An optical encoder reads a glass disc on a motor's shaft. This piece carries the encoder's board at the right distance and keeps dust and stray light off the disc. z = 0 is the board's face, with z toward the motor; angles run anticlockwise seen from the motor.

- Motor bracket: flat face at z = 5.0, inside a round seat of 37.2 mm, 2 mm deep.
- Board: 37 mm across, 1.2 mm thick, with two 1.6 mm locating holes at radius 15.8 mm, at 0° and 220°.
- Three M2 screws pass through board and base into the bracket, at radius 15.8 mm and 60°, 180° and 330°.
- Disc: 25 mm across, turning at up to 6,000 rpm between z = 2.5 and 3.5.
- The distance must hold at 95 °C.
- The board must not go on turned or upside down.
- Volume: 60,000 a year.

Distance is what matters here, and it must hold at 95 °C. PPS with 40% glass stays stiff and creeps little at that heat, and it moulds to size.

The base is a closed ring 5 mm high with a 1.4 mm wall, which shuts out light and dust. Its end toward the motor is 37 mm across and drops into the 37.2 mm seat.

Three bosses, 4.6 mm across, run the full height, so the screws clamp through solid plastic and don't bend the board. They end 13.5 mm from the axis, 1 mm clear of the disc. Their holes are 2.2 mm.

Two 1.5 mm pegs, as long as the board is thick, set its position. Each stands on a pad only 1.4 mm thick. Pegs and screws are unevenly spaced, so the board fits one way only. The mould parts at the board's face.

The model, in CadQuery:

```python
"""Encoder base. A ring that shuts light and dust out from the disc and holds the board at the sensor's gap."""

from math import cos, radians, sin, tan
import cadquery as cq

BRACKET_END = -59.5
CORE_DRAFT = 3
MOULD_DRAFT = 0.6
CLEAR = {2: 2.2, 2.5: 2.8, 3: 3.4}
BOARD_T = 1.2
ENCODER_D = 37
ENCODER_WALL = 1.4
ENCODER_BOSS_D = 4.6
ENCODER_BOARD_Z = -64.5
ENCODER_SCREW = 2
ENCODER_SCREW_R = 15.8
ENCODER_SCREW_ANGLES = (60, 180, 330)
ENCODER_PEG_ANGLES = (0, 220)
ENCODER_PEG_D = 1.5


def polar(r, angle):
    return r * cos(radians(angle)), r * sin(radians(angle))


ENCODER_SCREWS = [polar(ENCODER_SCREW_R, a) for a in ENCODER_SCREW_ANGLES]
ENCODER_PEGS = [polar(ENCODER_SCREW_R, a) for a in ENCODER_PEG_ANGLES]


height = BRACKET_END - ENCODER_BOARD_Z
lean = height * tan(radians(MOULD_DRAFT))
outside, inside = ENCODER_D / 2 + lean, ENCODER_D / 2 - ENCODER_WALL

ring = (
    cq.Workplane("XZ")
    .polyline([(inside, 0), (outside, 0), (outside - lean, height), (inside + lean, height)])
    .close()
    .revolve(360, (0, 0, 0), (0, 1, 0))
)
screw_bosses = (
    cq.Workplane("XY")
    .pushPoints(ENCODER_SCREWS)
    .circle(ENCODER_BOSS_D / 2)
    .extrude(height, taper=MOULD_DRAFT)
)
peg_bosses = (
    cq.Workplane("XY")
    .pushPoints(ENCODER_PEGS)
    .circle(ENCODER_BOSS_D / 2)
    .extrude(ENCODER_WALL, taper=MOULD_DRAFT)
)
pegs = (
    cq.Workplane("XY")
    .pushPoints(ENCODER_PEGS)
    .circle(ENCODER_PEG_D / 2)
    .extrude(-BOARD_T, taper=CORE_DRAFT)
)
base = (
    ring.union(screw_bosses)
    .union(peg_bosses)
    .union(pegs)
    .copyWorkplane(cq.Workplane("XY", origin=(0, 0, height)))
    .pushPoints(ENCODER_SCREWS)
    .hole(CLEAR[ENCODER_SCREW])
)

result = base
```
